Design the gear that takes the yaw motor's drive onto the innermost shaft in a couch robot's forearm, at a reduction of 4 from a pinion with 18 teeth of module 2 whose axis is 90 mm away. With the inner face of the gear case's cover as zero, the pinion's teeth lie at 4 to 22 mm, and the 15 mm shaft has a 5 × 5 × 12 key centred at 11 mm and circlip grooves that start at 20 mm and end at 2 mm; the pocket is 156 mm across. The gear passes 28 N m either way at 145 rpm in grease, and has to go on and come off from the cover's side with the shaft in place. We build 20 a year.

A reduction of 4 gives 72 teeth and a tip diameter of 148 mm, which leaves 4 mm to the pocket's wall. The teeth are 14 mm wide, inside the pinion's 18, so small errors along the shaft don't matter.

A 35 mm hub makes the gear 18 mm long overall. That fills the space between the circlips and covers the whole key. The 15 mm bore slides on, so nothing is pressed in the case. If it sticks, two M6 threads on a 100 mm circle take a puller.

The key is the hardest-worked spot: 28 / 0.0075 = 3.7 kN on 7 × 2 mm of keyway is 267 MPa. With the tooth flanks, that calls for 16MnCr5, hobbed, case-hardened and ground. The disc stays solid.

The part in CadQuery (millimetres):

```python
"""A6 wheel. z = 0 is its toothed end, 20 mm from the inner face of the gear case's cover; z runs toward the cover, so the hub faces it and the teeth lie 6 to 20 mm from it."""

import math
import cadquery as cq

BREAK = 0.5  # chamfer on turned edges, and on cut ones that a hand meets


def polar(radius, angle):
    return radius * math.cos(math.radians(angle)), radius * math.sin(math.radians(angle))


# DIN 6885 form A; room is the depth of the keyway in the hub
KEY_WIDTH = 5
KEY_ROOM = 2.3

MODULE, BACKLASH = 2, 0.12


def gap_angle(module, teeth, radius, backlash):
    """Half the angle of an involute tooth gap at a radius, in degrees."""
    pressure, pitch_r = math.radians(20), module * teeth / 2
    roll = math.acos(min(1, pitch_r * math.cos(pressure) / radius))
    return math.degrees((math.pi * module / 4 + backlash / 2) / pitch_r - math.tan(pressure) + pressure + math.tan(roll) - roll)


def tooth_gap(teeth, face):
    root = MODULE * (teeth / 2 - 1.25)
    flank = [polar(r, gap_angle(MODULE, teeth, r, BACKLASH)) for r in (root + MODULE * h for h in (0.5, 1.4, 2.45))]
    foot = [(root, 0.1 * MODULE), (root + 0.12 * MODULE, 0.4 * MODULE), flank[0]]
    low_flank = [(x, -y) for x, y in flank]
    low_foot = [(x, -y) for x, y in foot]
    return (
        cq.Workplane("XY")
        .moveTo(*foot[0])
        .threePointArc(foot[1], foot[2])
        .threePointArc(flank[1], flank[2])
        .lineTo(*low_flank[2])
        .threePointArc(low_flank[1], low_flank[0])
        .threePointArc(low_foot[1], low_foot[0])
        .close()
        .extrude(face)
    )


SHAFT_TEETH = 72
WHEEL_FACE = 14
WHEEL_LENGTH = 18
BORE = 15
HUB = BORE + 20
TIP = MODULE * (SHAFT_TEETH + 2) / 2

# It slides onto its key and sits between circlips; two threads take a puller.
hub = cq.Workplane("XY").circle(HUB / 2).extrude(WHEEL_LENGTH).faces(">Z").edges().chamfer(BREAK)
wheel = (
    cq.Workplane("XY")
    .circle(TIP)
    .extrude(WHEEL_FACE)
    .edges("%CIRCLE")
    .chamfer(BREAK)
    .union(hub)
    .cut(cq.Workplane("XY").circle(BORE / 2).extrude(WHEEL_LENGTH))
    .edges(cq.selectors.RadiusNthSelector(0))
    .chamfer(BREAK)
)

keyway = cq.Workplane("XY").box(BORE / 2 + KEY_ROOM, KEY_WIDTH + 0.04, WHEEL_LENGTH, centered=(False, True, False))
puller_threads = cq.Workplane("XY").pushPoints([(0, 50), (0, -50)]).circle(6 / 2).extrude(WHEEL_FACE)
wheel = wheel.cut(keyway).cut(puller_threads)

gap = tooth_gap(SHAFT_TEETH, WHEEL_FACE).val()
gaps = cq.Workplane("XY").polarArray(0, 0, 360, SHAFT_TEETH).eachpoint(lambda loc: gap.moved(loc))

result = wheel.cut(gaps, clean=False)
```
